- The forearm of a desktop robot is a hollow shell in two halves. This part ties them together across the seam on top and guides a pupil's own lead to the tool.
- Datum: the seam line, on the flat top face.
- M2.5 threads, 4 mm long, lie 8.75 mm to each side of the seam, one in each half.
- The flat is 29 mm wide across the seam.
- Three places, 33 mm apart along the arm.
- The lead runs along the seam and is up to 4 mm thick.
- Load: an occasional tug on the lead, about 10 N.
- Three to an arm makes 60 a year.

One small bridge can do both jobs: its feet tie the halves and its arch holds the lead. It is 26.5 mm long and 9 mm wide, with round ends, and stays inside the 29 mm flat.

The feet are 2.6 mm thick. An M2.5 × 6 screw then leaves 3.4 mm in the 4 mm thread and doesn't bottom. The holes are 2.8 mm.

The arch stands 6.5 mm high with a tunnel 5 mm wide and 4.5 mm high, so a 4 mm lead slips through. Its roof is 2 mm thick, ample for a 10 N tug. The sides lean in by 10° and leave room for the screw heads.

I print it solid in PETG with the feet on the bed. The tunnel's roof is then a 5 mm bridge that needs no support.

The model, in FreeCAD:

```python
"""Clip."""

import math

import FreeCAD as App
import Part
from FreeCAD import Vector

LEAD = 0.4  # chamfer on the top edges of the feet
CLIP_L = 26.5
CLIP_W = 9
CLIP_T = 2.6
CLIP_H = 6.5
CLIP_BRIDGE = 8.5
CLIP_PITCH = 17.5

# Slot-shaped base, long along Y
r = CLIP_W / 2
y = CLIP_L / 2 - r
outline = Part.Wire([
    Part.LineSegment(Vector(r, -y, 0), Vector(r, y, 0)).toShape(),
    Part.Arc(Vector(r, y, 0), Vector(0, y + r, 0), Vector(-r, y, 0)).toShape(),
    Part.LineSegment(Vector(-r, y, 0), Vector(-r, -y, 0)).toShape(),
    Part.Arc(Vector(-r, -y, 0), Vector(0, -y - r, 0), Vector(r, -y, 0)).toShape(),
])
clip = Part.Face(outline).extrude(Vector(0, 0, CLIP_T))
top_edges = [e for e in clip.Edges if e.CenterOfMass.z > CLIP_T - 0.01]
clip = clip.makeChamfer(LEAD, top_edges)

# Bridge with sloping sides
bottom = (CLIP_BRIDGE + 2) / 2
top = bottom - CLIP_H / math.tan(math.radians(80))
profile = Part.makePolygon([
    Vector(-CLIP_W / 2, -bottom, 0),
    Vector(-CLIP_W / 2, bottom, 0),
    Vector(-CLIP_W / 2, top, CLIP_H),
    Vector(-CLIP_W / 2, -top, CLIP_H),
    Vector(-CLIP_W / 2, -bottom, 0),
])
bridge = Part.Face(profile).extrude(Vector(CLIP_W, 0, 0))
clip = clip.fuse(bridge).removeSplitter()

# Rounded tunnel under the bridge
tunnel = Part.makeBox(2 * CLIP_W, 5, 2 * (CLIP_H - 2),
                      Vector(-CLIP_W, -2.5, -(CLIP_H - 2)))
long_edges = [e for e in tunnel.Edges if e.BoundBox.XLength > CLIP_W]
tunnel = tunnel.makeFillet(1, long_edges)

# Screw holes
holes = [
    Part.makeCylinder(1.4, CLIP_H + 2, Vector(0, y_hole, -1))
    for y_hole in (-CLIP_PITCH / 2, CLIP_PITCH / 2)
]

result = clip.cut([tunnel] + holes).removeSplitter()
Part.show(result)
```
